- Carries a folding landing leg under a drone's left front motor pod, and closes the pod from below.
- Datum: the motor's axis, x outward along the arm, y to the aircraft's rear; heights above the ground.
- Pod: 25 mm outside, 22.5 mm bore, rim at height 47.2. A 6 mm wide wire opening is in its wall on the hinge side. Bosses for 1.7 mm screws end at x -3, y ±7.3, height 48.8.
- Leg: turns on a 2 mm pin at x 5.2, y 4, height 43.2, square to the arm but for 6° of twist about the vertical. Its fork is 4.4 mm wide. It folds 90° toward the hinge. A heel on its top, 2.8 mm above the pin, needs a stop when it stands upright.
- In the leg, a slider with a nose of 1.6 mm radius pushes up toward the pin with 17 N, and 24 N when driven back 1 mm. With the leg upright, the nose's centre is 7.1 mm below the pin.
- The leg must stay upright without play.
- A 0.8 mm antenna lead passes into the leg.
- Landing: 6 N upward at the foot.
- 50,000 a year.

The slider can hold the leg if the mount gives it something to push against. So the leg's eye is also a cam: a round land of 6.5 mm radius with a notch whose ramps stand at 40°. The notch's valley lies 0.6 mm past the upright position. The slider therefore stays on the ramp and keeps pressing the leg onto its stop, even when the play is taken up. That gives 17 N x 0.84 x 7.1 mm, about 100 N mm before friction, or 2.3 N at the foot.

The eye is 4 mm thick, for 0.2 mm of room on each side in the fork, and its bore is 2.1 mm so that it turns on the pin.

Above it, a disc 24.8 mm across and 1.2 mm thick closes the pod, and its flat underside stops the leg's heel. Two hollow pillars reach the bosses and hide the screw heads. A small tongue fills the lower part of the wire opening, and a 2.4 mm hole beside the eye passes the antenna lead. All this suits one moulding in PC-ABS.

CAD program (build123d, mm):

```python
"""Left leg mount. Closes a front pod from below and carries the leg's eye. Built about the motor's axis."""

import math
from build123d import *

SIDES = (1, -1)  # left, right
WALL, THIN = 1.2, 1.0
DRAFT, FLANK_DRAFT = 1.0, 0.6
SMALL = (1.35, 1.9, 3.7, 3.6)
MOTOR_X, MOTOR_Y = 126, 99
HINGE_X = 33.5
FRONT_HINGE_Y = -80
FRONT_REACH = math.hypot(MOTOR_X - HINGE_X, MOTOR_Y + FRONT_HINGE_Y)
POD_D = 25
FRONT_POD_Z = 47.2
MOUNT_SCREW, MOUNT_Z, MOUNT_TOP = (-3, 7.3), FRONT_POD_Z - WALL, FRONT_POD_Z + 1.6
LEG_AT, LEG_TWIST, LEG_EYE, LEG_LUG, LEG_PIN = (5.2, 4), 6, 2.8, 4, (2, 16)
LEG_PIN_Z = MOUNT_Z - LEG_EYE
LEG_EYE_BORE = LEG_PIN[0] + 0.1
LEG_CAM_R = 6.5
LEG_RAMP = 40
DETENT = (3.2, 3.8, 4.4)
DETENT_LIFT = 1
LEG_PRESET = 0.6  # the notch's valley lies this far beyond the upright leg, so that the slider stays on the ramp
DETENT_Z = DETENT_LIFT - LEG_CAM_R - DETENT[0] / 2
LEG_LEAD = (-4.7, -4.6)  # where the antenna's lead comes down beside the eye


def outline(points, inset=0.0):
    """A face through corners (x, y) or (x, y, radius), set in all round."""
    spots = [Vector(p[0], p[1]) for p in points]
    turn = math.copysign(1, sum(a.cross(b).Z for a, b in zip(spots, spots[1:] + spots[:1])))
    corners = []
    for k, spot in enumerate(spots):
        u, v = (spot - spots[k - 1]).normalized(), (spots[(k + 1) % len(spots)] - spot).normalized()
        m, n = Vector(-u.Y, u.X) * turn, Vector(-v.Y, v.X) * turn
        radius = max(points[k][2] - math.copysign(1, u.cross(v).Z * turn) * inset, 0.5) if len(points[k]) > 2 else 0
        corners.append((spot + (m + n) * (inset / (1 + m.dot(n))), radius))
    with BuildSketch() as sketch:
        Polygon(*[(c.X, c.Y) for c, _ in corners[::int(turn)]], align=None)
        for corner, radius in corners:
            if radius:
                fillet(sketch.vertices().sort_by_distance(corner)[0], radius)
    return sketch.face()


def rect(x0, x1, y0, y1, r=0):
    return [(x, y, r) if r else (x, y) for x, y in ((x0, y0), (x1, y0), (x1, y1), (x0, y1))]


def prism(face, z0, z1, taper=0.0, at=None):
    """A face extruded from z0 to z1; it narrows that way by the draft angle, and has its true size at z0, or at the height given."""
    solid = Solid.extrude(face.moved(Pos(0, 0, z0)), (0, 0, z1 - z0))
    if taper:
        sides = [f for f in solid.faces() if abs(f.normal_at().Z) < 0.5]
        solid = solid.draft(sides, Plane.XY.offset(z0 if at is None else at), math.copysign(1, z1 - z0) * taper)
    return solid


def block(x0, x1, y0, y1, z0, z1, taper=0.0, r=0, at=None):
    return prism(outline(rect(x0, x1, y0, y1, r)), z0, z1, taper, at)


def post(x, y, z0, z1, d, taper=0.0):
    """A round post or hole, d across at z0, narrowing toward z1."""
    foot, height = Plane((x, y, z0), x_dir=(0.6, 0.8, 0), z_dir=(0, 0, z1 - z0)), abs(z1 - z0)
    if taper:
        return Solid.make_cone(d / 2, d / 2 - height * math.tan(math.radians(taper)), height, foot)
    return Solid.make_cylinder(d / 2, height, foot)


def along(face, y0, y1, taper=0.0):
    """An (x, z) outline extruded along y."""
    return prism(face, -y0, -y1, taper).moved(Plane.XZ.location)


def post_y(x, z, y0, y1, d, taper=0.0):
    return post(x, z, -y0, -y1, d, taper).moved(Plane.XZ.location)


def turned(points):
    """An (r, z) outline revolved about z."""
    return Solid.revolve(outline(points).moved(Plane.XZ.location), 360, Axis.Z)


def cut(*tools):
    add(tools, mode=Mode.SUBTRACT)


def screw_well(x, y, skin, top, screw, draft=DRAFT):
    """A hollow pillar from the outer skin, in which a screw's head lies one wall short of the top."""
    way = math.copysign(1, top - skin)
    add(post(x, y, top, skin + way * 0.5, screw[2] + 2 * THIN, -draft))
    cut(post(x, y, top - way * WALL, skin - way, screw[2], -draft), post(x, y, skin, top + way, screw[1]))


def leg_seat(side):
    """The leg's pin in its arm's frame."""
    return Pos(FRONT_REACH + LEG_AT[0], side * LEG_AT[1], LEG_PIN_Z) * Rot(0, 0, side * LEG_TWIST)


def leg_pin_hole(d, reach=12):
    return post_y(0, 0, -reach, reach, d)


LEG_PARTING = 2.6


def leg_cam():
    """The leg's eye: a round land for the slider, and a notch whose inner ramp presses the leg onto its heel. Outboard it fills the leg's fork."""
    slope, top = math.tan(math.radians(LEG_RAMP)), LEG_EYE + 0.5
    valley = DETENT_Z + DETENT[0] / 2 * math.hypot(1, slope)
    with BuildPart() as cam:
        add([post_y(0, 0, -5, 5, 2 * LEG_CAM_R), along(outline([(-LEG_CAM_R, 0), (LEG_CAM_R, 0), (LEG_CAM_R, top), (-LEG_CAM_R - 0.05, top)]), -5, 5)])
        add(block(-10, LEG_PARTING + 0.9, -LEG_LUG / 2, LEG_LUG / 2, top, -10, FLANK_DRAFT, at=0), mode=Mode.INTERSECT)
        cut(along(outline([(LEG_PRESET + u, valley + (LEG_PRESET - abs(u)) * slope) for u in (-6, 0, 6)]), -5, 5))
    return cam.part


side = 1

seat = Pos(-FRONT_REACH, 0, 0) * leg_seat(1)
with BuildPart() as mount:
    add(turned([(0, MOUNT_Z), (POD_D / 2 - 0.6, MOUNT_Z), (POD_D / 2 - 0.1, MOUNT_Z + 0.6), (POD_D / 2 - 0.1, FRONT_POD_Z), (0, FRONT_POD_Z)]))
    add(block(-14, -10, -2.85, 2.85, FRONT_POD_Z - 0.5, FRONT_POD_Z + 2.4) & (post(0, 0, 40, 60, POD_D - 0.3) - post(0, 0, 40, 60, POD_D - 2 * WALL - 0.3)))
    add(seat * leg_cam())
    cut(seat * leg_pin_hole(LEG_EYE_BORE, 5), seat * post(*LEG_LEAD, 0, 6, 2.4))
    for v in SIDES:
        screw_well(MOUNT_SCREW[0], v * MOUNT_SCREW[1], MOUNT_Z, MOUNT_TOP, SMALL)
    cut(post(0, 0, FRONT_POD_Z, 60, 30) - post(0, 0, 40, 61, POD_D - 2 * WALL - 0.5) - block(-20, 0, -3, 3, 40, 61))
    if side < 0:
        mirror(about=Plane.XZ, mode=Mode.REPLACE)

result = mount.part
```
